A power-off holding brake needs its moving plate: springs press it on a friction lining, and a ring magnet pulls it off again.

1. Magnet poles, concentric with the shaft: inner 22 to 38 mm, outer 57 to 68 mm in diameter. At the start of the stroke 0.6 mWb crosses between them.
2. Stroke 0.2 mm. The brake's spacers are ground to suit the plate, up to 5 mm thick.
3. Six springs, 4 mm outside, press at radius 15 with 163 N in all.
4. The lining on the other side is 54.6 x 46 mm and puts 1.85 N m on the plate.
5. Three round spacers, 6.2 mm, at radius 31.2 and 120° apart, must take this torque with under 0.25° of play.
6. The 20 mm shaft turns inside; the housing's bore is 75.4 mm.
7. Dry, to 110 °C; 100,000 a year.

This plate is part of the magnetic circuit as well as a brake face, so it has to be soft magnetic steel. S235 strip is blanked in one die and ground flat on both faces, because the stroke is only 0.2 mm.

Outside and bore, 68 and 22 mm, match the poles. The bore leaves 1 mm round the shaft and 2 mm of face inside the springs.

Flux decides the thickness. It is densest where it leaves the inner pole: 0.6 mWb through pi x 38 x 3.8 mm is 1.3 T, which mild steel carries before it saturates.

Three open notches, 6.3 mm wide, slide on the spacers. Their straight flanks begin at radius 30.8, so the spacers at 31.2 bear on flat sides. The 0.1 mm of play there is 0.18°. The notch bottoms stay 0.45 mm clear. Each spacer takes about 20 N.

The part in build123d (millimetres):

```python
"""Armature."""

from build123d import *

BRAKE_D = 68
BRAKE_BORE = 22
ARMATURE_T = 3.8
BRAKE_SCREWS = 3
SPACER_A = 30
SPACER_D = 6.2
NOTCH_PLAY = 0.1
NOTCH_R = 30.8


def armature_outline(stock=0):
    with BuildSketch() as outline:
        Circle(BRAKE_D / 2)
        Circle(BRAKE_BORE / 2, mode=Mode.SUBTRACT)
        with PolarLocations(NOTCH_R + 3, BRAKE_SCREWS, SPACER_A):  # notches whose flanks slide on the spacers
            SlotCenterToCenter(6, SPACER_D + NOTCH_PLAY - 2 * stock, mode=Mode.SUBTRACT)
    return outline.sketch


with BuildPart() as armature:
    extrude(armature_outline(), ARMATURE_T)

result = armature.part
```
